Each of a delivery robot's two forward stereo cameras looks out through a sloping window in the base cover. The bracket holds one camera on a level sensor deck.

Datum: the point on the deck straight below the middle of the camera's back.
- Camera: 52 x 18 x 20 mm deep, 40 g. The middle of its back is 39 mm above the deck. It looks outward and 30° up.
- Camera fixing: two M3 threads in its back, 26 mm apart on a level line. Its lead leaves between them.
- Deck: 3 mm thick, with two 3.4 mm holes 26 mm apart, 2 mm outward of the datum. Screws can only be driven from below.
- Width: no more than the camera's.
- The view mustn't shift as the robot rolls over sills.
- Dry, indoors.
- Quantity: 6,000 a year.

One bend joins the two faces that matter, so I cut the bracket by laser from 3 mm DC01 and fold it. The upright leans back 30° from vertical, which gives the camera its upward look.

The foot runs inward, underneath the leaning face, where it takes no room in front of the camera. That leaves no good access for nuts above the deck, so the foot is tapped M3 and the screws come up from below. A 3 mm sheet gives six turns of thread, and at 40 mm wide it is stiff for a 40 g camera.

The camera face has two 3.4 mm clearance holes, with a 10 mm hole between them for the lead. Its screws go in from behind. Zinc plating is enough for a dry place.

CAD program (build123d, mm):

```python
"""Camera bracket."""

import math
from build123d import *

SIDES = (1, -1)  # right, left
UP = (0, 0, 1)
WALL = 3
POCKET, POCKET_Z, POCKET_LEAN = ((56, 290), (52, 256), (106, 218), (144, 226), (158, 290)), 195, 30
PLATE = 3
DECK_Z = 153
STEREO = (52, 18, 20)
STEREO_HOLES = 26


def tan(degrees):
    return math.tan(math.radians(degrees))


def peg(at, along, d, length, draft=0):
    """A pin, boss or hole of diameter d at its start, which narrows by its draft."""
    plane = Plane(at, z_dir=along)
    return Solid.make_cone(d / 2, d / 2 - length * tan(draft), length, plane) if draft else Solid.make_cylinder(d / 2, length, plane)


def outline(corners, plane=Plane.XY, grow=0):
    """A sketch through corners (u, v) or (u, v, radius), grown all round."""
    area = sum(a[0] * b[1] - a[1] * b[0] for a, b in zip(corners, [*corners[1:], corners[0]]))
    with BuildSketch(plane) as sketch:
        Polygon(*[corner[:2] for corner in corners[:: 1 if area > 0 else -1]], align=None)
        for u, v, *radius in corners:
            if radius:
                fillet(sketch.vertices().sort_by_distance((u, v))[0], radius[0])
        if grow:
            offset(amount=grow, kind=Kind.INTERSECTION)
    return sketch.sketch


def facet(side):
    """The plane of a stereo camera's window, on the outside of its pocket."""
    a, b = (Vector(side * x, y, POCKET_Z) for x, y in POCKET[1:3])
    out = Vector(UP).cross(b - a).normalized() * side
    return Plane((a + b) / 2 + (Vector(UP) - out * tan(POCKET_LEAN)) * 12, x_dir=(a - b) * side, z_dir=out + Vector(UP) * tan(POCKET_LEAN))


def folded(path, thickness, plane):
    """The section of a sheet whose middle follows a path; every bend has an inner radius of one thickness."""
    points = [Vector(*p) for p in path]
    ways = [(b - a).normalized() for a, b in zip(points, points[1:])]
    faces = {side: [] for side in SIDES}
    for k, point in enumerate(points):
        before, after = ways[max(k - 1, 0)], ways[min(k, len(ways) - 1)]
        mitre, turn = Vector(UP).cross(before + after) / (1 + before.dot(after)), before.cross(after).Z
        for side in SIDES:
            corner = point + mitre * (side * thickness / 2)
            faces[side].append((corner.X, corner.Y, *([thickness * (1 if side * turn > 0 else 2)] if abs(turn) > 1e-6 else [])))
    return outline(faces[1] + faces[-1][::-1], plane)


def grid(at, dx, dy):
    """Two or four places about a middle."""
    return sorted({(at[0] + i * dx / 2, at[1] + k * dy / 2) for i in SIDES for k in SIDES})


def bores(table, depth, plane=Plane.XY):
    """Holes from a table of diameter: places. A tapped hole is drawn at its thread's size."""
    return [peg(plane.from_local_coords(tuple(at[:2])), plane.z_dir, d, depth) for d, places in table.items() for at in places]


def camera_seat(side):
    """The back of a stereo camera."""
    return facet(side).offset(-WALL - 1 - STEREO[2])


seat = Plane((0, 0, camera_seat(1).origin.Z - DECK_Z - PLATE)).rotated((90 - POCKET_LEAN, 0, 0))
tip = seat.from_local_coords((0, 8, -PLATE / 2))
with BuildPart() as part:
    extrude(folded([(6, PLATE / 2), (tip.Y - (tip.Z - PLATE / 2) * tan(POCKET_LEAN), PLATE / 2), (tip.Y, tip.Z)], PLATE, Plane.YZ), 20, both=True)
    add(bores({3: grid((0, -2), STEREO_HOLES, 0)}, PLATE) + bores({3.4: grid((0, 0), STEREO_HOLES, 0), 10: [(0, 0)]}, PLATE, seat.offset(-PLATE)), mode=Mode.SUBTRACT)

result = part.part
```
